This part heats or cools a spinning cell chamber (radius 64 mm, 10 to 37 °C) and encloses it behind and above. Origin: spindle axis at the well's rim; y rearward, z up.

- Well rim: radius 74 to 82; M4 screws rise at (±33, 70.7).
- Front limit: a plane through y 23.9 at z 0, leaning back 24 degrees; a gasket lies on it.
- Camera arm: end radius 74, top at z 96; M4 screws from behind at x ±9, z 90; leads at x 0, z 92.
- Fluid cartridge: tubes need a 10 mm wide path at x -60, z 4 to 69, back to y 62, turning at z 9 to x -38, back to y 66. Its 5 mm pegs, at x ±33, z 57, reach y 74.
- Behind: two thermoelectric modules, 40 x 40 x 4, at x ±22, z 43; heat sink face at y 100, M4 screws at x ±51, z 18 and 68. M4 probe at x 70, z 64.

400 a year.

Heat has to spread from two small modules round half a chamber, so the block is solid aluminium, milled in one piece and anodised.

A bore of radius 74 continues the well's wall and leaves about 10 mm round the chamber. It stops at z 96, under a 12 mm roof, against which the camera arm bears. The front is cut along the leaning plane, as a flat seat for the gasket.

At the back, a pedestal of 86 x 42 mm stands 6 mm proud, to y 96. The 4 mm modules fill the rest of the way to the heat sink, and round the pedestal 10 mm stays free for insulation.

The cartridge's path is an L-shaped slot with two floors, at y 62 and 66. A drill would wander on the round wall, so each peg hole starts in an 8 mm spot face. The holes are 5.2 mm wide and end at y 75; at 5 mm and y 74, the pegs' own size and reach, they would leave the pegs no play. Threads for well, sink and probe are M4 in holes 11 mm deep; the arm's screws pass through clearance holes.

CAD program (CadQuery, mm):

```python
"""Thermal block. x and y run from the spindle axis, as in the brief; z counts from the bench, so the well's rim lies at z 176."""

import math
import cadquery as cq

DECK_Z = 182
DECK_DEPTH = 122
LEAN = 24  # of the valve panel, back from upright
WALL = 4.2


def polar(r, angle):
    return (r * math.cos(math.radians(angle)), r * math.sin(math.radians(angle)))


def grid(xs, zs):
    return [(x, z) for x in xs for z in zs]


SEAL_GAP = 1.8
SPINDLE = (101, 102)
WELL_R = 74
WELL_OUT = 82
WELL_RIM = 176
BLOCK_HOLES = [polar((WELL_R + WELL_OUT) / 2, a) for a in (65, 115)]
BLOCK_HALF, BLOCK_BACK, BLOCK_TOP, SLOT_XS, SLOT_ZS, SLOT_Y = 86, 90, 284, (-65, -55), (180, 245), 62
SLOT_FOOT_X, SLOT_FOOT_Y, PEG_HOLES = -38, 66, grid((-33, 33), [233])  # the cartridge's tubes turn in here; its pegs end 1 before the holes do
PEG_SPOT_D, PEG_SPOT_Y = 8, 68.5  # spot faces in the round wall, on which the drill starts
SINK_Y = 100
SINK_Z = 219
PELTIER_T, PELTIER_XS = 4, (-22, 22)
SINK_HOLES, PROBE_SPOT = grid((-51, 51), (SINK_Z - 25, SINK_Z + 25)), (70, 240)
ARM_ZS = (260, 272)
ARM_HOLES, ARM_CABLE = grid((-9, 9), [sum(ARM_ZS) / 2]), (0, ARM_ZS[1] - 3.7)
CABLE_GROOVE = 7

CLEAR = {2: 2.4, 3: 3.4, 4: 4.5, 5: 5.5, 6: 6.6, 8: 9}


def block_face(z):
    """The y of the block's leaning front at height z."""
    lean = math.radians(LEAN)
    return DECK_DEPTH - SPINDLE[1] + (z - DECK_Z) * math.tan(lean) + (WALL + SEAL_GAP) / math.cos(lean)


def upright(y):
    """A workplane at y that faces the front: x across, y up, extrusions run towards -y."""
    return cq.Workplane("XZ", origin=(0, y, 0))


PEDESTAL = (2 * PELTIER_XS[1] + PELTIER_T + 2, PELTIER_T + 2)
SLOT_W = SLOT_XS[1] - SLOT_XS[0]
SLOT_CORNER = (sum(SLOT_XS) / 2, SLOT_ZS[0] + SLOT_W / 2)

z0, z1, back = WELL_RIM, BLOCK_TOP, BLOCK_BACK

# it closes the niche at the back
wall = (
    cq.Workplane("YZ")
    .polyline([(block_face(z0), z0), (back, z0), (back, z1), (block_face(z1), z1)])
    .close()
    .extrude(BLOCK_HALF, both=True)
)
wall = wall.cut(cq.Workplane("XY", origin=(0, 0, z0)).circle(WELL_R).extrude(z1 - z0))

# the heat exchange cartridge's slot
wall = wall.cut(
    upright(SLOT_Y)
    .center(sum(SLOT_XS) / 2, sum(SLOT_ZS) / 2)
    .slot2D(SLOT_ZS[1] - SLOT_ZS[0], SLOT_W, 90)
    .extrude(SLOT_Y)
)
wall = wall.cut(
    upright(SLOT_FOOT_Y)
    .center((SLOT_CORNER[0] + SLOT_FOOT_X) / 2, SLOT_CORNER[1])
    .slot2D(SLOT_FOOT_X - SLOT_CORNER[0] + SLOT_W, SLOT_W)
    .extrude(SLOT_FOOT_Y)
)
wall = wall.cut(upright(WELL_R + 1).pushPoints(PEG_HOLES).circle(5.2 / 2).extrude(WELL_R / 2))  # for pegs of 5
wall = wall.cut(upright(PEG_SPOT_Y).pushPoints(PEG_HOLES).circle(PEG_SPOT_D / 2).extrude(WELL_R / 2))

# the thermoelectric modules' pedestal leaves room for the jacket
wall = wall.union(upright(back).center(0, SINK_Z).rect(2 * PELTIER_XS[1] + 40 + 2, 40 + 2).extrude(back + PELTIER_T - SINK_Y))

wall = wall.cut(cq.Workplane("XY", origin=(0, 0, z0)).pushPoints(BLOCK_HOLES).circle(4 / 2).extrude(11))
wall = wall.cut(upright(back).pushPoints(SINK_HOLES + [PROBE_SPOT]).circle(4 / 2).extrude(11))
wall = wall.cut(upright(back).pushPoints(ARM_HOLES).circle(CLEAR[4] / 2).extrude(20))
wall = wall.cut(upright(back).pushPoints([ARM_CABLE]).circle((CABLE_GROOVE - 0.5) / 2).extrude(20))  # shut with silicone round the leads

result = wall
```
